Water tank for a mopping robot, at least 0.3 l. Datum: the floor under the robot's centre, x right, y forward, z up. It hangs in a deck opening bounded by x 55.2, y -83.3 and 62.3, and a 146.3 mm radius. A screwed cover's underside is at z 75.5, over a 1.5 mm gasket to be squeezed by a third; its screws are at (60.5, 57), (128.5, 57), (141, -2), (117, -78) and (60.5, -78). A tool pocket in the cover reaches down to z 71.2 between x 64 and 96, y -72 and 44. Below, the chassis floor is at z 21. A track drive rises to z 66 between x 111 and 131, y -70 and 1, and between x 76 and 111, y -70 and -43; elsewhere beyond x 111 it rises to z 53. Chassis posts end at z 71.4, at (122, 65.5) and (75, -87). A hose of 3 mm bore leaves forward at x 80, z 28. Mild cleaner is added; 50,000 a year.

The drive unit leaves one deep space, so the tank is stepped: down to the floor beside the drive, to 53.6 mm over the belt and to 67.2 mm over the motor and gears. The deep part holds about 5,600 mm² x 52 mm = 0.29 l, and the shelves bring the total to about 0.32 l once the cover is on.

It is moulded in ABS with 1.5 mm walls, drawn from the rim. All steps narrow downward, so only the hose's spigot needs a slide.

The rim is a 2 mm flange. The walls bend in round the five screw bosses, which keeps the screws outside the water and lets the gasket run inside them. Collars 1 mm high stand on the bosses, so the cover is screwed down on plastic and the gasket is squeezed by a third at every screw, however hard it is driven. The left side runs 135 mm from screw to screw: there the squeeze hangs on the cover's stiffness, for which it has a 7 mm rib, and the need is missed. Foam 3 mm wide that pushes back with some 35 kPa, or 0.1 N/mm, would bow a 15 mm strip of polycarbonate cover with that rib (220 mm⁴, 2,300 MPa) by 0.85 mm, where the whole squeeze is 0.5 mm; as the foam slackens on the way, the two settle with more than half of the squeeze lost at worst. The cover's rib must be 20 mm deep, for which the tank has room: the strip is then 13 times as stiff and bows by less than 0.1 mm.

Two ears rest on the chassis posts. The spigot is 3.4 mm across for the 3 mm hose. Water below its bore, some 27 ml, stays behind.

CAD program (build123d, mm):

```python
"""Tank."""

from math import acos, atan2, cos, degrees, hypot, radians, sin, tan
from build123d import *

DRAFT, LEAST_DRAFT = 0.6, 0.52
WALL = 2.0
PILOT = 2.3
CLEAR = 3.2
SMALL_PILOT = 1.75
FLOOR_TOP = 21
TRACK_R = 25
HOOD_OUT = 27.9
TRACK_TOP = TRACK_R + HOOD_OUT
TANK_LEFT, TANK_Y, TANK_R, TANK_RIM, TANK_COVER_Z = 55.5, (-83, 62), 146, 74.5, 75.5
TANK_SCREWS = [(60.5, 57), (128.5, 57), (141, -2), (117, -78), (60.5, -78)]
TANK_INSET = 1
TANK_WALL = 1.5
TANK_NOTCHES = (135, 55, 0, -40, 225)
TANK_COLLAR = 4.4
TANK_FRONT = TANK_Y[1] - TANK_INSET
TANK_EARS, TANK_EAR_Z = [(122, 65.5), (75, -87)], 71.4
OUTLET_X = 80
HOSE_Z = 28
SPIGOT = 3.4
SUBTRACT = Mode.SUBTRACT


def polar(r, angle, at=(0, 0)):
    return at[0] + r * cos(radians(angle)), at[1] + r * sin(radians(angle))


def rect(x0, x1, y0, y1, r=0, grow=0):
    with BuildSketch() as s:
        with Locations(((x0 + x1) / 2, (y0 + y1) / 2)):
            Rectangle(abs(x1 - x0) + 2 * grow, abs(y1 - y0) + 2 * grow)
        if r:
            fillet(s.vertices(), r)
    return s.sketch


def discs(d, points=((0, 0),)):
    with BuildSketch() as s:
        with Locations(*points):
            Circle(d / 2)
    return s.sketch


def poly(points, r=0):
    turning = sum(a[0] * b[1] - b[0] * a[1] for a, b in zip(points, [*points[1:], points[0]]))
    with BuildSketch() as s:
        Polygon(*(points if turning > 0 else points[::-1]), align=None)
        if r:
            fillet(s.vertices(), r)
    return s.sketch


def hull(circles, grow=0):
    """The outline stretched round circles (x, y, r), given anticlockwise."""
    ring = [(x, y, r + grow) for x, y, r in circles]
    normals = [degrees(atan2(b[1] - a[1], b[0] - a[0]) - acos((a[2] - b[2]) / hypot(b[0] - a[0], b[1] - a[1])))
               for a, b in zip(ring, ring[1:] + ring[:1])]
    with BuildSketch() as s:
        with BuildLine():
            for k, (a, b) in enumerate(zip(ring, ring[1:] + ring[:1])):
                CenterArc(a[:2], a[2], normals[k - 1], (normals[k] - normals[k - 1]) % 360)
                Line(polar(a[2], normals[k], a), polar(b[2], normals[k], b))
        make_face()
    return s.sketch


def drafted(sketch, z0, z1, angle=DRAFT):
    """The sketch at z0, drawn to z1; it narrows on the way by the draft angle."""
    solids = []
    for face in sketch.faces():
        with BuildPart() as feature:
            extrude(face, amount=abs(z1 - z0), dir=(0, 0, 1))
            if angle:
                draft(feature.faces().sort_by(Axis.Z)[1:-1], Plane.XY, angle)
        solids.append(feature.solid() if z1 > z0 else feature.solid().mirror(Plane.XY))
    return Pos(0, 0, z0) * Part(solids)


def pad(sketch, z0, z1, angle=DRAFT, on=Plane.XY, mode=Mode.ADD):
    add(on.location * drafted(sketch, z0, z1, angle), mode=mode)


def posts(points, d, z0, z1, angle=DRAFT, on=Plane.XY, mode=Mode.ADD):
    """Round pins of diameter d at z0."""
    h = abs(z1 - z0)
    pin = Solid.make_cone(d / 2, d / 2 - lean(h, angle), h) if angle else Solid.make_cylinder(d / 2, h)
    add([on.location * Pos(x, y, z0) * Rot(0 if z1 > z0 else 180, 0, 0) * pin for x, y in points], mode=mode)


def holes(points, d, z0, z1, angle=0, on=Plane.XY):
    posts(points, d, z0, z1, angle, on, SUBTRACT)


def pilots(points, z0, z1, d=PILOT, on=Plane.XY):
    """Holes for thread-forming screws that enter at z0."""
    holes(points, d, z0, z1, DRAFT, on)


def inside_corners(part, region=lambda x, y, z: True):
    """The edges at which two faces meet in a sharp hollow, of those whose middles lie within a region."""
    sides = {}
    for face in part.faces():
        for edge in (edge for edge in face.edges() if region(*(edge @ 0.5))):
            normal = face.normal_at(edge @ 0.5)
            sides.setdefault(edge, []).append((normal, normal.cross(edge % 0.5)))
    return [edge for edge, pair in sides.items() if len(pair) == 2 and pair[0][1].dot(pair[1][0]) > 0.5]


def lean(length, angle=DRAFT):
    return length * tan(radians(angle))


def tank_plan(inset, r=0):
    with BuildSketch() as s:
        add(discs(2 * (TANK_R - inset)) & rect(TANK_LEFT, 200, *TANK_Y, grow=-inset))
        if r:
            fillet(s.vertices(), r)
    return s.sketch


def tank_wall(inset):
    """The tank's side, bent in round the cover's screws."""
    r = 3.2 + inset
    return tank_plan(TANK_INSET + inset) - [hull([(*at, r), (*polar(12, way, at), r)]) for at, way in zip(TANK_SCREWS, TANK_NOTCHES)]


def tank_levels(inset):
    """Outline and depth of the 0.3 litre tank: shallow over the track's motor, deeper over the belt, down to the floor beside them."""
    wall = tank_wall(inset)
    deep = poly([(40, 80), (40, -100), (74.5 - inset, -100), (74.5 - inset, -42.5 + inset), (110.6 - inset, -42.5 + inset), (110.6 - inset, 80)])
    return [(wall, 67.2 + inset), (wall & rect(40, 200, 3 + inset, 80), TRACK_TOP + 0.7 + inset), (wall & deep, FLOOR_TOP + inset)]


def tank_body(inset):
    """The tank's outside, or what lies this far inside it."""
    with BuildPart() as body:
        for outline, z in tank_levels(inset):
            pad(max(outline.faces(), key=lambda f: f.area), TANK_RIM, z, LEAST_DRAFT)
    return body.solid()


under, water = TANK_RIM - WALL, tank_body(TANK_WALL)
with BuildPart() as tank:
    add(tank_body(0))
    fillet(inside_corners(tank.part), TANK_WALL / 2)
    pad(tank_plan(0, 4), under, TANK_RIM, 0)
    posts(TANK_SCREWS, 6.7, under, under - 6.5)
    posts(TANK_SCREWS, TANK_COLLAR, TANK_RIM, TANK_COVER_Z, 0)  # the cover is screwed down on these, not on the gasket
    for (x, y), edge in zip(TANK_EARS, TANK_Y[::-1]):
        pad(hull([(x, y, 3.6), (x, edge + (2.6 if edge < 0 else -2.6), 3.6)]), TANK_EAR_Z, TANK_EAR_Z + 1.8, 0)
    posts([(OUTLET_X, HOSE_Z)], SPIGOT, -TANK_FRONT + 1.5, -TANK_FRONT - 7, 0, Plane.XZ)
    add(water, mode=SUBTRACT)
    fillet(inside_corners(tank.part, lambda *at: water.is_inside(at)), TANK_WALL / 2)
    pilots(TANK_SCREWS, TANK_COVER_Z, under - 5.2, SMALL_PILOT)
    holes(TANK_EARS, CLEAR, TANK_EAR_Z, TANK_RIM)
    holes([(OUTLET_X, HOSE_Z)], 1.5, -TANK_FRONT + 4, -TANK_FRONT - 7, on=Plane.XZ)

result = tank.part
```
